A motor's rotor is a pack of steel cups and ring magnets, bonded on a 10.97 mm shaft seat against a collar, and this piece must keep the pack from creeping back along the shaft. From the last cup's rear face the seat runs on at full diameter for 3.3 mm, or only 2 mm when the pack comes out at its longest, and a ball bearing follows 0.5 mm later. The bearing's housing has a 22 mm opening round the shaft there, the magnets' flux should find no path through the piece toward the bearing, and 5,000 are needed a year.

A plain pressed ring does this without a thread or groove that would weaken the shaft. It holds at whatever length the pack comes out, because it is simply pushed on until it touches the last cup.

It has to be non-magnetic, so I turn it from 6061-T6 bar and part it off. The bore is 10.93 mm, 0.04 mm under the seat. A 0.3 mm chamfer at the bore's leading edge starts it straight and keeps it from shaving itself on the shaft.

The length is 2 mm. With the longest pack it still lies wholly on the full diameter and ends 0.5 mm short of the bearing. The outside is 13.5 mm, which gives a wall of nearly 1.3 mm and leaves more than 4 mm a side within the housing's opening.

CAD program (CadQuery, mm):

```python
"""Rotor spacer."""

import cadquery as cq

LEAD_IN = 0.3
ROTOR_HOLE, BOND_PLAY = 11, 0.03
CUP_SEAT = ROTOR_HOLE - BOND_PLAY  # ground; the cups slide on and are bonded
COLLAR_D, SPACER_L, SPACER_GRIP = 13.5, 2, 0.04


# Pressed on behind the last cup, it keeps the pack against the collar
spacer = (
    cq.Workplane("XY")
    .circle(COLLAR_D / 2)
    .circle((CUP_SEAT - SPACER_GRIP) / 2)
    .extrude(SPACER_L)
    .faces("<Z")
    .edges(cq.selectors.RadiusNthSelector(0))
    .chamfer(LEAD_IN)
)

result = spacer
```
